In our switch a compression spring works between a fixed 6 mm pillar and a 4 mm pin on a swinging lever. We need the piece that hinges on the pillar, keeps the spring straight and stays in line with the pin.

All distances are from the pillar's axis. The pin starts at 46.2 mm, comes in to 39.3 mm at dead centre and ends at 43.1 mm. The lever's own pivot, another 6 mm pillar, is 53.5 mm away, straight behind the pin at dead centre.

The spring is 7.0 mm inside and 11.4 mm outside, 40 mm long when free. Its fixed end must rest at 4 mm. It pushes with 105 N at first and 328 N at dead centre. At its other end a seat with a 7 mm bore slides along this piece. The frame's plates are 16 mm apart.

It is greased once and has to last 8,000 operations. With two in a switch, we need 40,000 a year.

The pin comes nearer by 7 mm, so the guide has to pass it. I make it a rod with a forked tail that straddles the pin.

The rod is 6.8 mm, which fits the spring and the seat with 0.2 mm of play. The slit is 4.35 mm wide and starts at 36.8 mm, half a millimetre short of the pin's near side at dead centre. The tail ends at 48.8 mm. That still covers the pin at its farthest, 48.2 mm, and stops 1.7 mm before the lever's pivot.

The head is 12 mm across, so the spring's whole end rests on its shoulder, and it leaves 2 mm to each plate. A 6.2 mm eye through it turns on the pillar. The pressure there is only 328 / (6 x 12) = 4.6 MPa.

Turned from 12 mm bar, the shank would lose two thirds of its metal. So it is extruded from 23MnB4 wire in a heading machine and slotted, then the eye is drilled. Hardening and tempering protect the eye and the thin prongs from wear.

CAD program (CadQuery, mm):

```python
"""Spring guide."""

import cadquery as cq

ROD_D, ROD_HEAD, ROD_EYE, ROD_HEEL, ROD_SHOULDER, ROD_LENGTH, SLIT, SLIT_FROM = 6.8, 12, 6.2, 5, 4, 48.8, 4.35, 36.8


def spring_guide_blank():
    return (
        cq.Workplane("XY", origin=(0, 0, -ROD_HEEL))
        .circle(ROD_HEAD / 2)
        .extrude(ROD_HEEL + ROD_SHOULDER)
        .faces("<Z")
        .edges()
        .chamfer(1.5)
        .faces(">Z")
        .workplane(origin=(0, 0, ROD_SHOULDER))
        .circle(ROD_D / 2)
        .extrude(ROD_LENGTH - ROD_SHOULDER)
        .faces(">Z")
        .edges()
        .fillet(0.3)
    )


eye = cq.Workplane("YZ").circle(ROD_EYE / 2).extrude(ROD_HEAD, both=True)

# the tail straddles the toggle pin
slit = cq.Workplane("XY").workplane(offset=SLIT_FROM).rect(ROD_HEAD, SLIT).extrude(ROD_LENGTH)

result = spring_guide_blank().cut(eye).cut(slit)
```
